Below the hip's yaw drive, a link must hold the thigh and its pitch drive. Measure from the point where the pitch axis crosses the yaw axis. The yaw flange faces down, 71 mm above it: boss 58 mm across, eight M6 threads on a 74 mm circle, and a 6 mm dowel on that circle on the inner side.

The pitch drive's body is 115 mm across, and 100 mm from 22.5 mm outward. Its rear is held by a separate 8 mm plate whose inner face stands 54.5 mm outward. That plate hands 396 N m to your part; how it is fixed is up to you. On the inner side the thigh ends 52 mm from the datum, with a journal for a thin bearing of 40 x 52 x 7. Eight M6 screw heads, 10 mm across and on a 74 mm circle round the pitch axis, stand 1 mm out of that end and swing with it. The thigh swings 45° back and 105° forward. Hip roll adds 320 N m sideways.

Both legs use the same piece: 80 a year.

The part is a bridge with one fixed cheek and a seat for the other, because the leg has to go in from the side. I mill it from 7075-T6.

The bridge is 10 mm thick and passes 3.5 mm over the pitch drive. At the outer end it grows into a saddle, 22 mm long, hollowed 1 mm clear round the 100 mm rear of the drive. The plate is held there by three M6 screws, but the torque goes through two 8 mm dowels, 73 mm apart: 396 / 0.073 = 5.4 kN each. On 8 mm of plate that is 85 MPa of bearing pressure.

The inner cheek is 11 mm thick. The bearing sits 7 mm deep against a 4 mm shoulder, in a seat 0.02 mm over size for retaining compound. Eight 15 mm holes round the seat take weight out and leave about 5.5 mm of metal on either side. The strap above is 56 mm wide and the bridge widens to 88 under the flange.

A plain inner cheek would leave no room for the thigh's screw heads. Its face stands 53 mm from the datum, just where the heads end, so they would rub on it as the leg swings. That face therefore has a ring groove round the bearing seat, 62 mm inside, 86 mm outside and 1 mm deep, which clears the heads by 1 mm. The cheek is still 10 mm thick under the groove, and a land about 5 mm wide stays round the bearing.

The part in build123d (millimetres):

```python
"""Hip yoke. On the yaw output. Its inner cheek steadies the thigh; the outer one is screwed and dowelled to its saddle."""

import math
from dataclasses import dataclass, replace
from build123d import *

HIP_DROP = 125
SIDES = {-1: "left", 1: "right"}
BOND = 0.02  # room for retaining compound, on the diameter
DOWEL_TIGHT = 0.02  # of a dowel in the piece that keeps it
LEAD = 0.5  # lead-in chamfers
PITCH = {2: 0.4, 2.5: 0.45, 3: 0.5, 4: 0.7, 5: 0.8, 6: 1, 8: 1.25}
HEAD = {2: 3.8, 2.5: 4.5, 2.9: 5.5, 3: 5.5, 4: 7, 5: 8.5, 6: 10, 8: 13}  # ISO 4762, class 12.9, set in threadlocker; 2.9 is the screw for plastics
CLEARANCE = {2: 2.4, 2.5: 2.9, 2.9: 3.4, 3: 3.4, 4: 4.5, 5: 5.5, 6: 6.6, 8: 9}
LENGTHS = (4, 5, 6, 8, 10, 12, 14, 16, 20, 25, 30, 35, 40, 45, 50, 55, 60, 65, 70)
DRILL_POINT = 140
BALL_BEARINGS = {"6800": (10, 19, 5), "6801": (12, 21, 5), "6802": (15, 24, 5), "3004": (20, 42, 16), "6808": (40, 52, 7)}


def facing(at, z, x=None):
    """The place at a point, with its z and x along two directions."""
    return Location(Plane(origin=at, x_dir=x or ((0, 1, 0) if abs(z[0]) == 1 else (1, 0, 0)), z_dir=z))


def polar(r, angle):
    return r * math.cos(math.radians(angle)), r * math.sin(math.radians(angle))


@dataclass(frozen=True)
class Screws:
    """Like screws. A place is the middle of the face under the head, with the shank toward -z; grip is what the shank passes before its thread."""
    d: float
    grip: float
    places: tuple
    long: float = 0

    @property
    def length(self):
        return self.long or next(n for n in LENGTHS if n >= self.grip + 1.5 * self.d - 0.01)

    def at(self, place):
        return replace(self, places=tuple(place * p for p in self.places))

    def only(self, *which):
        return replace(self, places=tuple(self.places[k] for k in which))


def row(d, grip, points, head, long=0):
    return Screws(d, grip, tuple(facing(p, head) for p in points), long)


def ring(d, grip, circle, angles, z, head, long=0):
    return row(d, grip, [(*polar(circle / 2, a), z) for a in angles], (0, 0, head), long)


def spaced(count, first=0.0):
    return [(k + first) * 360 / count for k in range(count)]


X = (1, 0, 0)
Z = (0, 0, 1)
PILOT_HIGH = 1.5
CLAMP_THICK = 3.5
MOTOR_FLOOR = 10
END_PLATE = 3
CAP_FLANGE = 3
BOARD_THICK = 1.6
SOCKET_INSET = 5.5
GEAR_MODULE, SUN, PLANET, FIXED_RING, SMALL_PLANET, OUTPUT_RING = 0.9, 24, 32, 88, 29, 85
CARRIER_RATIO = 1 / (1 - FIXED_RING * SMALL_PLANET / (OUTPUT_RING * PLANET))
SUN_RATIO = (1 + FIXED_RING / SUN) * CARRIER_RATIO


@dataclass(frozen=True)
class Module:
    name: str
    frame: str  # the size whose motor half and cap it has
    front: str  # the size whose output bearing and seal it has
    body: float  # gear housing
    plate: float  # of the link that carries it
    pilot: float
    bolt: float
    circle: float
    ties: int
    out_bolt: float
    out_circle: float
    out_count: int
    boss: float
    seal: tuple  # shaft, bore
    roller: tuple  # crossed roller bearing: bore, outside, width
    ring_d: float  # circular spline or ring gear
    ring_wide: float
    cup: float
    teeth_d: float
    cup_bore: float  # the least that the flexing cup needs round it
    hub: tuple  # of the flexspline or output gear: outside, bore, bolt circle, screws, thickness, thread, screws' length
    wave: tuple  # hub of the wave generator: outside, bore, height
    ratio: int
    motor: tuple  # outside, stack, end winding, air gap diameter, rotor bore, bare rim
    room: float  # length of the motor housing
    rear: float
    rear_bolt: float
    dome: float
    ball: str
    board: float
    brake: tuple  # outside, thickness
    rated: float  # at most the motor's torque through the ratio, with 0.7 left by a strain wave set and 0.8 by the planetary one
    peak: float
    speed: float
    groove: float = 0  # in the end plate, where the leads pass over the brake
    build: str = ""
    nose: tuple = ()  # outside and screw circle of a gear housing whose bearing is too large to lie inside the circular spline's screws
    planetary: bool = False
    plug: str = "Drive plug"

    face = property(lambda m: m.plate + 1)
    flange_thick = property(lambda m: m.face - PILOT_HIGH - 0.5)
    z_roller = property(lambda m: m.face + 3)
    z_clamp = property(lambda m: m.z_roller + m.roller[2])
    z_cup = property(lambda m: m.z_clamp + CLAMP_THICK)
    z_hub = property(lambda m: m.z_clamp - 5 * m.planetary)  # the output gear reaches into the bearing
    z_spigot = property(lambda m: m.z_hub + 6)
    z_split = property(lambda m: m.z_clamp - 3 if m.nose else m.z_motor)  # where the tie screws' threads begin
    z_ring = property(lambda m: m.z_cup + m.cup)
    z_motor = property(lambda m: m.z_ring + m.ring_wide)
    z_shaft = property(lambda m: m.z_motor - m.ring_wide - m.wave[2])
    z_stack = property(lambda m: m.z_motor + MOTOR_FLOOR)
    z_end = property(lambda m: m.z_motor + m.room)
    z_rear = property(lambda m: m.z_end + END_PLATE + CAP_FLANGE)
    z_magnet = property(lambda m: m.z_end + 8)  # the top of both encoders' magnets
    z_board = property(lambda m: m.z_end + 10)
    length = property(lambda m: m.z_end + 17)
    rear_circle = property(lambda m: m.rear - 7)
    rear_angles = property(lambda m: spaced(m.ties ** 2))
    board_circle = property(lambda m: m.board - 6)
    plug_seat = property(lambda m: Pos(m.board / 2 - SOCKET_INSET, 0, m.length))
    dowel_seat = property(lambda m: Pos(-m.out_circle / 2, 0, 0))
    motor_frame = property(lambda m: replace(MODULES[m.frame], room=m.room, brake=m.brake))
    size = property(lambda m: m.name if m.planetary else m.frame)  # of its gear set

    # The tie and cap screws hold the module together; the front or the rear screws hold it to its link
    tie_angles = property(lambda m: spaced(m.ties))
    mount_angles = property(lambda m: spaced(6, 0.5) if m.ties == 3 else [a for a in spaced(12) if a % 90])
    front_circle = property(lambda m: m.nose[1] if m.nose else m.circle)
    front_ties = property(lambda m: spaced(12, 0.5)[::4] if m.nose else m.tie_angles)
    front_mounts = property(lambda m: [a for a in spaced(12, 0.5) if a not in m.front_ties] if m.nose else m.mount_angles)
    tie_screws = property(lambda m: ring(m.bolt, m.z_split - m.face, m.front_circle, m.front_ties, m.face, -1))
    sleeve_screws = property(lambda m: ring(m.bolt, m.z_motor - m.z_clamp - m.bolt - 1, m.circle, m.tie_angles + m.mount_angles, m.z_clamp + m.bolt + 1, -1))
    more_ties = property(lambda m: ring(m.bolt, m.z_split - m.face, m.front_circle, m.front_mounts, m.face, -1))
    front_screws = property(lambda m: ring(m.bolt, m.z_split - m.bolt - 1.2, m.front_circle, m.front_mounts, m.bolt + 1.2, -1))
    cap_screws = property(lambda m: ring(m.rear_bolt, m.z_rear - m.z_end, m.rear_circle, m.tie_angles, m.z_rear, 1))
    rear_screws = property(lambda m: ring(m.rear_bolt, m.z_rear + 4 - m.z_end, m.rear_circle, [a for k, a in enumerate(m.rear_angles) if k % m.ties], m.z_rear + 4, 1))
    hub_screws = property(lambda m: ring(m.hub[5], m.hub[4] + CLAMP_THICK, m.hub[2], spaced(m.hub[3]), m.z_cup + m.hub[4], 1, m.hub[6]))
    gear_screws = property(lambda m: ring(m.hub[5], m.hub[6] - m.hub[4], m.hub[2], spaced(m.hub[3]), m.z_hub + m.hub[4] - m.hub[6], -1, m.hub[6]))
    out_screws = property(lambda m: ring(m.out_bolt, 4, m.out_circle, spaced(m.out_count, 0.5), -4, -1, 4 + m.flange_thick))
    board_screws = property(lambda m: ring(2, BOARD_THICK, m.board_circle, (90, 270), m.z_board + BOARD_THICK, 1, 6))
    brake_screws = property(lambda m: ring(2, END_PLATE, m.brake[0] - 6, spaced(3), m.z_end + END_PLATE, 1))


M17 = Module("A", "17", "20", body=65, plate=7, pilot=53, bolt=3, circle=54, ties=3, out_bolt=4, out_circle=43, out_count=6, boss=30, seal=(35, 42), roller=(30, 55, 10),
             ring_d=60, ring_wide=6.5, cup=21.4, teeth_d=43.2, cup_bore=45, hub=(27.2, 11, 19, 8, 3.5, 4, 14), wave=(18.8, 8, 4.6), ratio=-100,
             motor=(50, 14, 4, 35, 26, 1.6), room=44, rear=65, rear_bolt=3, dome=49, ball="6800", board=45, brake=(39, 14), rated=29, peak=48, speed=225, groove=2.5, nose=(68, 62))
M20 = Module("20", "20", "20", body=75, plate=7, pilot=53, bolt=3, circle=62, ties=3, out_bolt=4, out_circle=43, out_count=6, boss=30, seal=(35, 42), roller=(30, 55, 10),
             ring_d=70, ring_wide=7.5, cup=21.3, teeth_d=50.8, cup_bore=53, hub=(32, 16, 24, 10, 4.3, 4, 14), wave=(20.9, 9, 4.7), ratio=-120,
             motor=(60, 13, 4.5, 43, 33, 1.8), room=43.5, rear=75, rear_bolt=3, dome=59, ball="6800", board=45, brake=(48, 14), rated=52, peak=80, speed=200, groove=2.5)
M25 = Module("25", "25", "32", body=90, plate=9, pilot=87, bolt=4, circle=75, ties=3, out_bolt=6, out_circle=74, out_count=8, boss=58, seal=(65, 75), roller=(60, 90, 13),
             ring_d=85, ring_wide=10, cup=21.8, teeth_d=63.5, cup_bore=66, hub=(40, 20, 30, 8, 5.3, 6, 20), wave=(25.1, 11, 5.2), ratio=-120,
             motor=(70, 10, 5, 51, 40, 2), room=27.5, rear=85, rear_bolt=3, dome=69, ball="6801", board=64, brake=(), rated=63, peak=160, speed=175, nose=(107, 98))
M32 = Module("32", "32", "32", body=115, plate=9, pilot=87, bolt=5, circle=100, ties=4, out_bolt=6, out_circle=74, out_count=8, boss=58, seal=(65, 75), roller=(60, 90, 13),
             ring_d=110, ring_wide=14, cup=23.8, teeth_d=81.3, cup_bore=86, hub=(52, 26, 40, 8, 6, 8, 20), wave=(31.4, 14, 5), ratio=-100,
             motor=(85, 23, 5.5, 63, 51, 2.2), room=41, rear=100, rear_bolt=4, dome=82, ball="6802", board=64, brake=(44, 24), rated=137, peak=320, speed=150)
PLANETARY = replace(M32, name="P", planetary=True, plug="Leg plug", cup=7, cup_bore=87, hub=(66, 20, 38, 8, 8, 8, 20), wave=(SUN * GEAR_MODULE, 14, 5), ratio=SUN_RATIO, rated=143, peak=396, speed=250)
MODULES = {m.size: m for m in (M17, M20, M25, M32, PLANETARY)}
TRUNNION = BALL_BEARINGS["6808"]
YAW_FACE = -54
LARGE_DISC = 44
LARGE_PLATE = 10
YOKE_TOP = HIP_DROP + YAW_FACE
YOKE_HALF, YOKE_CHEEK, CHEEK_R = 28, 11, 52
SADDLE_LONG, SADDLE_HORN, SADDLE_TOP = 22, (36.5, 47, 7.5), (27, YOKE_TOP - 9, 9)  # the block that takes the pitch drive's torque from the outer cheek
SADDLE = [SADDLE_HORN, SADDLE_TOP, *[(-y, z, r) for y, z, r in (SADDLE_TOP, SADDLE_HORN)]]
HIP_FACE = -43
OUTER_CHEEK = HIP_FACE + PLANETARY.z_rear
THIGH_IN = -52
HEAD_GROOVE = (62, 86, 1)  # in the inner cheek, where the heads of the thigh's screws swing: inside, outside, deep
CHEEK_SCREWS = row(6, 8, [(OUTER_CHEEK + 8, k * SADDLE_TOP[0], SADDLE_TOP[1]) for k in (-1, 0, 1)], X)
CHEEK_DOWELS = [facing((OUTER_CHEEK, s * SADDLE_HORN[0], SADDLE_HORN[1]), X) for s in SIDES]  # 5.4 kN each, with the peak torque
DOWEL = (8, 20)
SIDE = (Plane.YZ, Vector(X))
PLAN = (Plane.XY, Vector(Z))


def closed(bends):
    """The face inside arcs (start, middle, end) that straight lines join."""
    edges = []
    for (a, m, b), following in zip(bends, bends[1:] + bends[:1]):
        if (a - b).length > 1e-6:
            edges.append(Edge.make_three_point_arc(a, m, b))
        if (b - following[0]).length > 1e-6:
            edges.append(Edge.make_line(b, following[0]))
    return Face(Wire(edges))


def outline(*corners):
    """A polygon through (u, v) or (u, v, corner radius)."""
    points, bends = [Vector(c[0], c[1]) for c in corners], []
    for k, (p, corner) in enumerate(zip(points, corners)):
        r = corner[2] if len(corner) > 2 else 0
        a, b = (points[k - 1] - p).normalized(), (points[(k + 1) % len(points)] - p).normalized()
        half = math.acos(max(-1, min(1, a.dot(b)))) / 2
        bends.append((p + a * (r / math.tan(half)), p + (a + b).normalized() * (r / math.sin(half) - r), p + b * (r / math.tan(half))) if r else (p, p, p))
    return closed(bends)


def disc(r, u=0, v=0):
    return Face(Wire.make_circle(r, Plane((u, v, 0))))


def belt(*circles):
    """The outline that runs anticlockwise round circles (u, v, radius); a negative radius is a hollow."""
    normals = []
    for a, b in zip(circles, circles[1:] + circles[:1]):
        normals.append(math.degrees(math.atan2(b[1] - a[1], b[0] - a[0]) - math.acos((a[2] - b[2]) / math.dist(a[:2], b[:2]))))
    bends = []
    for k, (u, v, r) in enumerate(circles):
        turn = (normals[k] - normals[k - 1]) % 360 - (360 if r < 0 else 0)
        bends.append(tuple(Vector(u, v) + Vector(polar(r, normals[k - 1] + f * turn)) for f in (0, 0.5, 1)))
    return closed(bends)


def pad(view, sketch, start, end, mode=Mode.ADD):
    plane, way = view
    extrude(Pos(way * start) * (plane * sketch), amount=end - start, dir=way, mode=mode)


def pocket(view, sketch, start, end):
    pad(view, sketch, start, end, Mode.SUBTRACT)


def half_section(*corners):
    """The sketch for a revolve about z, through (diameter, z) or (diameter, z, chamfer)."""
    points, path = [Vector(c[0] / 2, 0, c[1]) for c in corners], []
    for k, (p, corner) in enumerate(zip(points, corners)):
        path += [p + (points[n % len(points)] - p).normalized() * corner[2] for n in (k - 1, k + 1)] if len(corner) > 2 else [p]
    return Face(Wire.make_polygon(path))


def rounds(places, *corners, mode=Mode.SUBTRACT):
    """A hole or a boss of this outline (diameter, z) at each place."""
    shape = Solid.revolve(half_section((0, corners[0][1]), *corners, *([(0, corners[-1][1])] if corners[-1][0] else [])), 360, Axis.Z)
    add([place * shape for place in places], mode=mode)


def bosses(places, d, low, high, mode=Mode.ADD):
    rounds(places, (d, low), (d, high), mode=mode)


def holes(places, d, low, high):
    bosses(places, d, low, high, Mode.SUBTRACT)


def bore(place, d, deep, through=0, beyond=0):
    """A seat that goes down from its place, with a lead-in, and a smaller hole on through its shoulder."""
    rounds([place], (d + 2 * LEAD, 0), (d, -LEAD), (d, -deep), *([(through, -deep), (through, -beyond)] if through else []))


def ball_seat(number):
    """Bore and depth of the seat that a bearing's outer ring is bonded into."""
    _, outside, wide = BALL_BEARINGS[number]
    return outside + BOND, wide


def point_of(d):
    return d / 2 / math.tan(math.radians(DRILL_POINT / 2))


def reamed(places, d, deep):
    """Blind holes for pins; the drill goes on under the reamer."""
    core = round(d - 0.2, 1)
    rounds(places, (d + 2 * LEAD, 0), (d, -LEAD), (d, -deep), (core, -deep), (core, -deep - 1), (0, -deep - 1 - point_of(core)))


def clearance(screws, sunk=0, deep=0):
    """Clearance holes, counterbored so far above the heads' seats."""
    d, head = CLEARANCE[screws.d], HEAD[screws.d] + 0.6
    rounds(screws.places, *([(head, sunk), (head, 0)] if sunk else []), (d, 0), (d, -(deep or screws.grip)))


def tapped(screws, through=0):
    """Tapped holes: through so much, or blind with room under the screw and the tap. A screw for plastics gets its pilot hole."""
    if screws.d not in PITCH:
        return holes(screws.places, 0.8 * screws.d, -screws.length - 1, -screws.grip)
    if through:
        return holes(screws.places, screws.d, -screws.grip - through, -screws.grip)
    d, pitch = screws.d, PITCH[screws.d]
    end = -screws.length - 2 * pitch
    rounds(screws.places, (d, -screws.grip), (d, end), (d - pitch, end), (d - pitch, end - 2 * pitch), (0, end - 2 * pitch - point_of(d - pitch)))


def output_seat(m, place, thick, recess=0):
    """Where a link sits on a drive's output flange. A module's dowel lets it fit one way only."""
    bore(place, m.boss, recess or thick)
    clearance(m.out_screws.at(place), thick - m.out_screws.grip)
    if isinstance(m, Module):
        bore(place * m.dowel_seat, m.out_bolt, thick)


def eye(r, half, reach, angle, straight):
    """A ring of radius r that flows into a narrower strap, which ends at reach in the direction of angle."""
    hollow = half + 11
    return Rot(0, 0, angle) * belt((0, 0, r), (reach - straight, -hollow, -11), (reach, -half, 0), (reach, half, 0), (reach - straight, hollow, -11))


inner, under = THIGH_IN - 1, YOKE_TOP - LARGE_PLATE
root = OUTER_CHEEK - SADDLE_LONG
with BuildPart() as yoke:
    half = [(inner - YOKE_CHEEK, YOKE_HALF), (-42, YOKE_HALF, 20), (-21, LARGE_DISC, 34), (root, LARGE_DISC)]
    pad(PLAN, outline(*half, *[(x, -y, *r) for x, y, *r in reversed(half)]), under, YOKE_TOP)
    pad(SIDE, belt(*SADDLE), root, OUTER_CHEEK)
    pocket(SIDE, disc(PLANETARY.rear / 2 + 1), root, OUTER_CHEEK)
    for x, y, _ in (place.position for place in M25.out_screws.only(0, -1).places):  # room for two of the flange's screws
        pocket(PLAN, disc(10.5, x - 4.5, y), 0, under)
    pad(SIDE, eye(CHEEK_R, YOKE_HALF, YOKE_TOP, 90, LARGE_PLATE), inner - YOKE_CHEEK, inner)
    pocket(SIDE, disc(HEAD_GROOVE[1] / 2), inner - HEAD_GROOVE[2], inner)
    pad(SIDE, disc(HEAD_GROOVE[0] / 2), inner - HEAD_GROOVE[2], inner)  # the land round the bearing seat
    bore(facing((inner, 0, 0), X), *ball_seat("6808"), TRUNNION[1] - 4, YOKE_CHEEK)
    holes([facing((inner, *polar(39, a)), X) for a in spaced(8, 0.5)], 15, -YOKE_CHEEK, 0)
    output_seat(M25, Pos(0, 0, YOKE_TOP), YOKE_TOP)
    tapped(CHEEK_SCREWS)
    reamed(CHEEK_DOWELS, DOWEL[0] - DOWEL_TIGHT, DOWEL[0])

result = yoke.part
```
